When a portable roughness tester measures a low workpiece, its rear stands on the table on an adjustable leg. This part joins the leg's two rods and rests on the table.

- Datum: the underside of the leg's bracket, 9 x 42 mm, which is 10.5 mm above the tester's own rails. The part closes against it.
- The rods are 2.9 mm thick and slide in fixed 3 mm guides 35 mm apart, centred on the bracket. Each ends in a 2.45 mm spigot, 3.8 mm long below its shoulder.
- With the rods 18 mm down, the sole must be at least 10 mm below the rails; closed, above them.
- The part slides past the tester's rear face, 5 mm from the rods' axes.
- It carries 10 N midway between the rods; the one clamped rod may hold all of it.
- Oily hands, oil mist.
- Yearly need: 1,500.

A flat bar does this job, so the foot is a 42 mm length sawn from a 9 x 4 mm aluminium 6063 profile, with two holes and black anodising. The holes are reamed at the 35 mm pitch of the guides, because the rods have just 0.1 mm of clearance there and a wrong pitch would make them bind.

Reach and the spigots govern the thickness. With the rods run out, the foot's top is 18 - 10.5 = 7.5 mm below the rails, so at least 2.5 mm is needed. At 4 mm the sole reaches 11.5 mm, and the 3.8 mm spigots end 0.2 mm above it, clear of the table. They are 0.05 mm slack in the 2.5 mm holes, so retaining compound keeps the foot on the rods; the rods' shoulders carry the load. 

With 10 N midway and one rod holding, 10 x 17.5 = 175 N mm over 6.5 x 4² / 6 = 17.3 mm³ at a hole is 10 MPa.

The 9 mm depth matches the bracket and passes the tester's rear face with 0.5 mm to spare.

The model, in CadQuery:

```python
"""Leg foot."""

import cadquery as cq

BRACKET = (9, 42, 33.5)
FOOT_H = 4
LEG_YS = (-17.5, 17.5)
LEG_SPIGOT = 2.5

result = (
    cq.Workplane("XY")
    .rect(*BRACKET[:2])
    .extrude(-FOOT_H)
    .pushPoints([(0, y) for y in LEG_YS])
    .circle(LEG_SPIGOT / 2)
    .cutBlind(-FOOT_H)
)
```
